A flap servo sits inside the thin rear wing of a spraying drone, fixed to a hatch that closes a 65 × 42 mm opening in the lower skin. This piece gives that hatch something to screw to. Put the origin at the opening's centre: the two M3 hatch screws are at x = ±27, y = 0, and the hatch's inner face lies about 4 mm above the skin's outer face.

The servo, 33 × 36 × 15 mm, must pass through with its arm, which together span x = -19 to 20 and y = -18 to 18. At its peak of 3.2 N m on a 19 mm arm, the servo pushes with 168 N along the skin. The skin is 0.8 mm plastic, slightly curved. Eighty pieces a year.

Skin 0.8 mm thick can't hold a screw, so a frame is bonded round the opening from inside. It's 75 × 51 mm outside, which leaves a border 4 to 5 mm wide on the skin. That's about 1,100 mm² of glue, and 168 N puts 0.15 MPa on it.

The underside follows the wing's curve, while the face for the hatch is flat. Powder-printed PA12 gives both at once.

Above the hatch the frame steps inward to form a ledge at each end. The ledges carry melted-in M3 inserts at x = ±27, so the hatch can come off often. Between them a 43 × 38 mm window passes the servo and its arm, with 1 mm to spare fore and aft. The frame ends level with the inserts' holes and takes no more height in the wing than they need.

The part in build123d (millimetres):

```python
"""Servo frame. Bonded round the opening in the lower skin.

Here y runs aft from the wing's nose and z up from its chord: the opening's centre is at x = 0, y = 126, and the hatch's inner face at z = -6.1.
"""

import math
from build123d import *

SKIN = 0.8
BOND, RIM, NOSE_EASE = 0.15, 0.09, 1.5  # bond line; half of it between two rims; set-back of the noses of ribs
INSERT = {3: 6, 4: 6, 5: 8}  # lengths of the heat-set inserts, whose holes are d + 1
REAR_SHARE = 0.6
REAR_FOIL = (0, 215, 31, 0)
HINGE_Z = 1.4
SERVO = (33, 36, 15)
BAY_Y = 126
BAY_W = 65
BAY_L = 42
BAY_R = 3
BAY_SCREW_X = 27
FAR = 1200


def cut(*shapes):
    add(shapes, mode=Mode.SUBTRACT)


def slab(x=(-FAR, FAR), y=(-FAR, FAR), z=(-FAR, FAR)):
    return Solid.make_box(*(b - a for a, b in (x, y, z)), Plane((x[0], y[0], z[0])))


def rod(a, b, d):
    a, b = Vector(a), Vector(b)
    return Solid.make_cylinder(d / 2, (b - a).length, Plane(a, z_dir=b - a))


def peg(place, d, z0, z1):
    return place * rod((0, 0, z0), (0, 0, z1), d)


def insert_hole(place, size):
    return peg(place, size + 1, -INSERT[size] - 1.5, 1)


def spline(points, **how):
    return Edge.make_spline([Vector(p) for p in points], parameters=list(range(len(points) + len(how))), **how)


def naca(u):
    return 10 * (0.2969 * math.sqrt(u) - 0.126 * u - 0.3516 * u ** 2 + 0.2843 * u ** 3 - 0.1036 * u ** 4)


def foil_point(row, share, s, inset=0):
    """A point of the upper (share > 0) or lower surface; s runs from 0 at the nose to 1 at the blunt tail."""
    x, nose, tail, thick, z = row
    u = s * s
    high = abs(share) * thick * naca(u) + SKIN * u - inset * (naca(u) if u < 0.3 else 1)
    return x, nose + (tail - nose) * (0.015 * s + 0.985 * u) + inset * max(1 - u / 0.3, 0) ** 2, z + math.copysign(1, share) * (RIM + high)


def foil_wire(row, share, inset=0, least=1.2):
    """A whole section, which ends where it gets thinner than least."""
    end = 1
    while foil_point(row, share, end, inset)[2] - foil_point(row, share - 1, end, inset)[2] < least:
        end -= 0.001
    top, low = ([foil_point(row, side, end * k / 10, inset) for k in range(11)] for side in (share, share - 1))
    top[0] = low[0] = (*top[0][:2], row[4])
    return Wire([spline(top), Edge.make_line(top[-1], low[-1]), spline(low[::-1])])


def eased(row):
    """A section that leaves more room for glue where a formed skin runs thick, most at the nose."""
    x, nose, tail, thick, z = row
    return x, nose + NOSE_EASE, tail - NOSE_EASE, thick - RIM, z


def wing(rows, share=0.5, inset=0, least=1.2):
    return Solid.make_loft([foil_wire(row, share, inset, least) for row in rows])


def rear_core(x0, x1):
    """The room for what is bonded between the rear wing's skins."""
    return wing([eased((x, *REAR_FOIL)) for x in (x0, x1)], REAR_SHARE, SKIN + BOND)


def bay(x, grow, top):
    """The servo's opening in the lower skin, up to that height."""
    with BuildPart() as prism:
        with BuildSketch(Plane.XY.offset(top)):
            with Locations((x, BAY_Y)):
                RectangleRounded(BAY_W + 2 * grow, BAY_L + 2 * grow, BAY_R + grow)
        extrude(amount=-20)
    return prism.part


BED_Z = HINGE_Z - SERVO[2] / 2
BAY_INSERTS = [Location((way * BAY_SCREW_X, BAY_Y, BED_Z), (180, 0, 0)) for way in (1, -1)]

with BuildPart() as frame:
    add(rear_core(-BAY_W / 2 - 5, BAY_W / 2 + 5) & slab(y=(BAY_Y - BAY_L / 2 - 4, BAY_Y + BAY_L / 2 + 5), z=(-20, HINGE_Z)))
    cut(bay(0, 0, BED_Z), slab((5.5 - BAY_SCREW_X, BAY_SCREW_X - 5.5), (BAY_Y - SERVO[1] / 2 - 1, BAY_Y + SERVO[1] / 2 + 1)))
    cut(*(insert_hole(place, 3) for place in BAY_INSERTS))

result = frame.part
```
